At each side of a robot's base, the front and rear covers meet just above the floor. One small part there has to join the two covers and tie them down to the chassis. Measure from the robot's middle, the side seam and the floor.

The chassis plate's top is at 40 mm and its edge 367 out; it has an M5 thread 351 out and 16 behind the seam, reached from above. The covers' inner faces stand about 385 out at height 40 and 390 at 72. The front cover stays joined to this part for good. The rear one must come off for service, by an M4 screw from outside, 14 behind the seam at height 72. Formed covers vary by about 1 mm. A shoe or a hand may push with 60 N. Two per robot make 200 a year, and one shape should serve both sides.

The outer face has to follow a doubly curved cover, and 200 a year pay for no mould, so I print it in PA12 powder. That face lies 0.1 mm inside the cover, for adhesive. The block is 52 mm long, half in front of the seam to be bonded and half behind it for the rear cover.

In section it is an L. A 15 mm thick foot rests on the plate. An upright about 16 mm thick rises to 82 mm, thick enough for a hole 10 mm deep that takes a threaded insert. Cutting away the inner corner lets a key reach the chassis screw. That screw sits in a 13 mm counterbore on a 6 mm floor, and its 6.6 mm hole gives an M5 screw room for the covers' variation. Both holes are repeated in front of the seam, so the block fits either flank; only the rear ones are used.

The model, in CadQuery:

```python
"""Heel block."""

import math
import cadquery as cq

WALL = 3.5
DRAFT = 3
GROOVE_WIDTH, GROOVE_ROOT = 36, 8
SKIN_ROWS = [
    (20, 383, 331, 331, 2.1, 0), (50, 393, 341, 341, 2.1, 0), (85, 396, 343, 343, 2.1, 0), (122, 386, 336, 336, 2.1, 0), (155, 365, 310, 314, 2.1, 0),
    (190, 337, 254, 276, 2.2, 0), (228, 299, 213, 240, 2.4, 0), (270, 281, 181, 204, 2.7, 0), (320, 277, 157, 174, 3.1, 0), (370, 275, 153, 162, 3.3, 36),
    (425, 272, 153, 158, 3.3, 44), (470, 269, 153, 156, 3.3, 44), (500, 266, 152, 154, 3.3, 44), (515, 256, 144, 146, 3.3, 44), (530, 238, 127, 129, 3.3, 44),
]
SKIN_TURNS = [-4, 0, 6, 13, 21, 29, 37, 45, 53, 60, 67, 73, 78, 82, 85, 87.5]
SKIN_TURNS = [*SKIN_TURNS, 90, *(180 - turn for turn in SKIN_TURNS[::-1])]
SKIN_STEPS = 40
GLUE_LINE = 0.1
SEAM_BLOCK_HALF, SEAM_SCREW_Y, SEAM_SCREW_Z = 26, 14, 72
X0, X1, Z0, Z1 = 338, 400, 40, 82
HEEL_SCREW, HEEL_FLOOR = (351, 16), 6
CLEAR = 6.6  # clearance holes
INSERT_SIZE, INSERT_LENGTH = 4, 8
PLATE_Z = 36
PLATE_T = 4
PLATE_TOP = PLATE_Z + PLATE_T
STEP_Z = PLATE_TOP + 15


def blend(rows, u):
    """The row at u (0 to 1) on the fair curve that the guide rows steer."""
    beyond = lambda a, b: [2 * p - q for p, q in zip(a, b)]
    guides = [beyond(rows[0], rows[1]), *rows, beyond(rows[-1], rows[-2])]
    k = min(max(int(u * (len(rows) - 1)), 0), len(rows) - 2)
    t = u * (len(rows) - 1) - k
    weights = ((1 - t) ** 3, 3 * t**3 - 6 * t * t + 4, 3 * t * (1 + t - t * t) + 1, t**3)
    return [sum(w * v for w, v in zip(weights, column)) / 6 for column in zip(*guides[k : k + 4])]


def stations(rows, count, columns=3):
    """Values of u at even steps along the outline."""
    fine = [blend(rows, k / 2000)[:columns] for k in range(2001)]
    run = [0]
    for a, b in zip(fine, fine[1:]):
        run.append(run[-1] + math.dist(a, b))
    return [0, *(sum(r <= run[-1] * k / count for r in run) / 2000 for k in range(1, count)), 1]


def solve(rising, goal, low, high):
    for _ in range(40):
        low, high = ((low + high) / 2, high) if rising((low + high) / 2) < goal else (low, (low + high) / 2)
    return low


def oval(turn, fullness):
    """A point of the unit oval: fullness 2 is a circle, 4 a cushion."""
    c, s = math.cos(math.radians(turn)), math.sin(math.radians(turn))
    reach = (abs(c) ** fullness + abs(s) ** fullness) ** (-1 / fullness)
    return reach * c, reach * s


def normal_of(surface, u, turn):
    return (surface(u, turn + 0.1) - surface(u, turn - 0.1)).cross(surface(u + 0.001, turn) - surface(u - 0.001, turn)).normalized()


def skin_surface(side):
    """The front (side -1) or rear (side 1) half of the base."""

    def surface(u, turn):
        z, half, front, back, fullness, groove = blend(SKIN_ROWS, u)
        depth, (across, out) = front if side < 0 else back, oval(turn, fullness)
        x = side * (half - math.tan(math.radians(DRAFT)) * depth * out * (1 - out)) * across
        aside = math.hypot(x, GROOVE_ROOT) - GROOVE_ROOT
        valley = groove * math.exp(-aside / GROOVE_WIDTH) * (side < 0)
        return cq.Vector(x, side * (depth - valley) * out, z)

    return surface


def skin(side, inset=0):
    """Half of the base as a solid, inset from its outer face."""
    surface, sections = skin_surface(side), []
    for u in stations(SKIN_ROWS, SKIN_STEPS):
        points = [surface(u, turn) - normal_of(surface, u, turn) * inset for turn in SKIN_TURNS]
        if u in (0, 1):  # the first and the last section are flat
            points = [cq.Vector(p.x, p.y, points[0].z) for p in points]
        outline = cq.Edge.makeSpline(points, parameters=SKIN_TURNS)
        sections.append(cq.Wire.assembleEdges([outline, cq.Edge.makeLine(points[-1], points[0])]))
    return cq.Solid.makeLoft(sections)


def seam_insert():
    """The plane of the insert's mouth, square to the rear shell at the seam screw."""
    surface = skin_surface(1)
    u = solve(lambda u: blend(SKIN_ROWS, u)[0], SEAM_SCREW_Z, 0, 1)
    turn = solve(lambda turn: abs(surface(u, turn).y), SEAM_SCREW_Y, 0, 60)
    out = normal_of(surface, u, turn)
    return cq.Plane(origin=surface(u, turn) - out * (WALL + 2 * GLUE_LINE), normal=out)


# One half is bonded to the front shell; the rear shell is screwed to the other. It fits either flank.
block = (
    cq.Workplane(origin=(X0, -SEAM_BLOCK_HALF, Z0))
    .box(X1 - X0, SEAM_BLOCK_HALF, Z1 - Z0, centered=False)
    .intersect(cq.Workplane(obj=skin(-1, WALL + GLUE_LINE)))
    .mirror("XZ", union=True)
)
insert_hole = (
    cq.Workplane(seam_insert())
    .workplane(offset=-INSERT_LENGTH - 2)
    .circle((INSERT_SIZE + 1) / 2)
    .extrude(INSERT_LENGTH + 4)
)
block = block.cut(insert_hole).cut(insert_hole.mirror("XZ"))

block = block.cut(cq.Workplane(origin=(300, -50, STEP_Z)).box(74, 100, 100 - STEP_Z, centered=False))

# the screw behind the seam is used, from above
result = (
    block.copyWorkplane(cq.Workplane("XY", origin=(HEEL_SCREW[0], 0, STEP_Z)))
    .pushPoints([(0, -HEEL_SCREW[1]), (0, HEEL_SCREW[1])])
    .cboreHole(CLEAR, 13, STEP_Z - PLATE_TOP - HEEL_FLOOR)
)
```
